Job: hold a small gearmotor in line with a worm, and keep the worm's upper bearing in its bore. It sits inside the neck of a telepresence head.

Origin: the worm's axis on the gear case's flat end face. The face spans x = −27 to 14 and y = −14 to 26, with M3 threads at (−13, 20), (6, 20) and (−18, −7). The case's bore is 22 mm, and the bearing in it, 10 × 22 × 6, ends 10 mm below the face. The worm ends level with the face.

The motor is 32 mm across, with a centring boss of 16 mm, 2 high, and four M3 threads at 13 mm radius, 45° off the axes. It gives 0.3 N m.

When the head is forced, the worm thrusts up to 400 N along its axis, either way. The bearing needs about 0.05 mm of end play. Make 250 a year.

Worm and motor shaft must share an axis, so one milled piece of 6061 locates both. Spigot, bore and holes are cut in one set-up.

The spigot is 21.94 mm across and centres in the bearing's own bore. It is 9.95 mm long, which leaves the 0.05 mm of end play and stops the bearing when the worm thrusts outward. Three M3 screws carry those 400 N into the case. A 16 mm bore runs right through, takes the motor's boss and lets its shaft reach the worm.

The motor covers its own screws, so they must come from the spigot's side. Their heads sink in 6 mm counterbores that cut into the spigot's flank and leave 2.8 mm of metal under each head. The motor is therefore screwed on first, and the pair then goes onto the case.

The plate is 6 mm thick, and its outline reaches out only as far as motor and case screws need.

The part in FreeCAD (millimetres):

```python
"""Motor mount."""

import math
import FreeCAD as App
import Part
from FreeCAD import Vector

CLEAR = {3: 3.4, 4: 4.5, 5: 5.5, 6: 6.6, 8: 9, 12: 13}
UP = Vector(0, 0, 1)


def polar(radius, angle):
    return radius * math.cos(math.radians(angle)), radius * math.sin(math.radians(angle))


WORM_SEATS = (-14, 16)
END_PLAY = 0.05
WORM_BEARINGS = ((6, 19, 6), (10, 22, 6))  # 626 and 6900
CASE_Y = (-25, 32)
MOUNT_T, MOUNT_BORE, MOUNT_SCREWS = 6, 16, [(-13, 20), (6, 20), (-18, -7)]
TILT_MOTOR_SCREWS = [polar(13, a) for a in (45, 135, 225, 315)]


def rod(d, z, at=((0, 0),)):
    """Cylinders along z, between two heights."""
    return [Part.makeCylinder(d / 2, z[1] - z[0], Vector(x, y, z[0]), UP) for x, y in at]


def rounded(points):
    """A polygon from (x, y, radius) corners."""
    corners = [Vector(x, y, 0) for x, y, _ in points]
    arcs = []
    for i, (x, y, radius) in enumerate(points):
        corner = corners[i]
        back = (corners[i - 1] - corner).normalize()
        ahead = (corners[(i + 1) % len(corners)] - corner).normalize()
        inward = (back + ahead).normalize()
        half = back.getAngle(ahead) / 2
        tangent = radius / math.tan(half)
        middle = corner + inward * (radius / math.sin(half) - radius)
        arcs.append((corner + back * tangent, middle, corner + ahead * tangent))
    edges = []
    for i, (start, middle, end) in enumerate(arcs):
        edges.append(Part.Arc(start, middle, end).toShape())
        edges.append(Part.LineSegment(end, arcs[(i + 1) % len(arcs)][0]).toShape())
    return Part.Face(Part.Wire(edges))


MOUNT_SPIGOT = (WORM_BEARINGS[1][1] - 0.06, CASE_Y[1] - WORM_SEATS[1] - WORM_BEARINGS[1][2] - END_PLAY)  # it keeps the upper bearing in
MOUNT_OUTLINE = rounded([(16, 25, 8), (-18, 25, 4), (-23, -4, 6), (-23, -12, 4), (-12, -13.5, 6), (16, -13.5, 5)])
MOUNT_HOLES = {
    "case": rod(CLEAR[3], (0, MOUNT_T), MOUNT_SCREWS),
    "motor": rod(CLEAR[3], (-MOUNT_SPIGOT[1], MOUNT_T), TILT_MOTOR_SCREWS)}
MOUNT_COUNTERBORE = (6, MOUNT_SPIGOT[1] + 3.2)  # from the spigot's end, whose side it scallops

mount = MOUNT_OUTLINE.extrude(UP * MOUNT_T)
spigot = rod(MOUNT_SPIGOT[0], (-MOUNT_SPIGOT[1], 0))[0]
spigot.rotate(Vector(0, 0, 0), UP, 45)  # the seam falls in a scallop
mount = mount.fuse(spigot).removeSplitter()
mount = mount.cut(rod(MOUNT_BORE, (-MOUNT_SPIGOT[1], MOUNT_T)))
mount = mount.cut(rod(MOUNT_COUNTERBORE[0], (-MOUNT_SPIGOT[1], MOUNT_COUNTERBORE[1] - MOUNT_SPIGOT[1]), TILT_MOTOR_SCREWS))
for holes in MOUNT_HOLES.values():
    mount = mount.cut(holes)

result = mount
Part.show(result)
```
